- Drives the diaphragm of a vacuum pump from its crank, 53 strokes a second.
- Datum: centre of the big-end bearing, x toward the diaphragm, z away from the motor.
- Bearing: 21 mm outside, 5 mm wide, centred on z = 0, pressed in from +z.
- Diaphragm: a flat disc's back face at x = 26.8 mm, held by one M3 screw on the x axis that reaches 6.3 mm into the rod.
- The crank moves the big end on a 2.25 mm radius, in a room 16.5 mm from the shaft to each wall. The rod enters through a window 17 x 29 mm.
- Along z: motor screws' heads at -4.35 mm, crank hub at +4.2 mm.
- Force: 56 N, push and pull, rocking 4.4°.
- 1,000 a year. Light, to keep shaking down.

Room in the crankcase is the tight limit. 16.5 mm less the 2.25 mm throw leaves 14.25 mm for the eye. I make it 12.5 mm in radius, which keeps 1.75 mm free and a 2 mm wall round the bearing.

The rod is 7 mm wide, so it runs 0.7 mm from the crank hub and 0.85 mm from the screw heads. The bearing seat is 20.98 mm, a light press on the 21 mm ring, and ends on a 1 mm lip that sets the bearing in the middle. A bevel at the mouth starts it straight.

The shank is 8 x 7 mm. Beside the M3 thread 49 mm² is left, and 56/49 = 1.1 MPa, so the thread's walls of at least 2 mm set its size, not the force. Blends of 4.5 mm join it to the eye.

Aluminium 6061 keeps the moving mass low, and the whole outline is milled from plate.

The model, in CadQuery:

```python
"""Connecting rod. About the big end; the bearing seat ends on a lip."""

import cadquery as cq

TAP_DRILL = {2.5: 2.05, 3: 2.5, 4: 3.3, 5: 4.2, 6: 5}
FLANGE_FRONT = 30
RIM_GAP = 1.2
BEARING_D = 21
BEARING_W = 5
EYE_BORE = BEARING_D - 0.02
ROD_W, EYE_D, EYE_LIP_D, SHANK_H, SHANK_BLEND, ROD_THREAD, ROD_DRILL = 7, 25, 19, 8, 4.5, 8, 10
SUPPORT_T = 2
RIM_X = FLANGE_FRONT - RIM_GAP / 2
ROD_L = RIM_X - RIM_GAP / 2 - SUPPORT_T


def rod_blank():
    shank = cq.Workplane("XY").box(ROD_L, SHANK_H, ROD_W, centered=(False, True, True))
    return (
        cq.Workplane("XY")
        .cylinder(ROD_W, EYE_D / 2)
        .union(shank)
        .edges("|Z")
        .filter(lambda e: 0 < e.Center().x < EYE_D / 2)
        .fillet(SHANK_BLEND)
    )


rod = (
    rod_blank()
    .faces(">Z")
    .workplane(origin=(0, 0, 0))
    .hole(EYE_LIP_D)
    .faces(">Z")
    .workplane(origin=(0, 0, 0))
    .cskHole(EYE_BORE, BEARING_D + 2 * 0.3, 90, depth=(ROD_W + BEARING_W) / 2)
    .faces(">X")
    .workplane(origin=(0, 0, 0))
    .cboreHole(TAP_DRILL[3], 2 * 1.5, ROD_THREAD, depth=ROD_DRILL)
)

result = rod
```
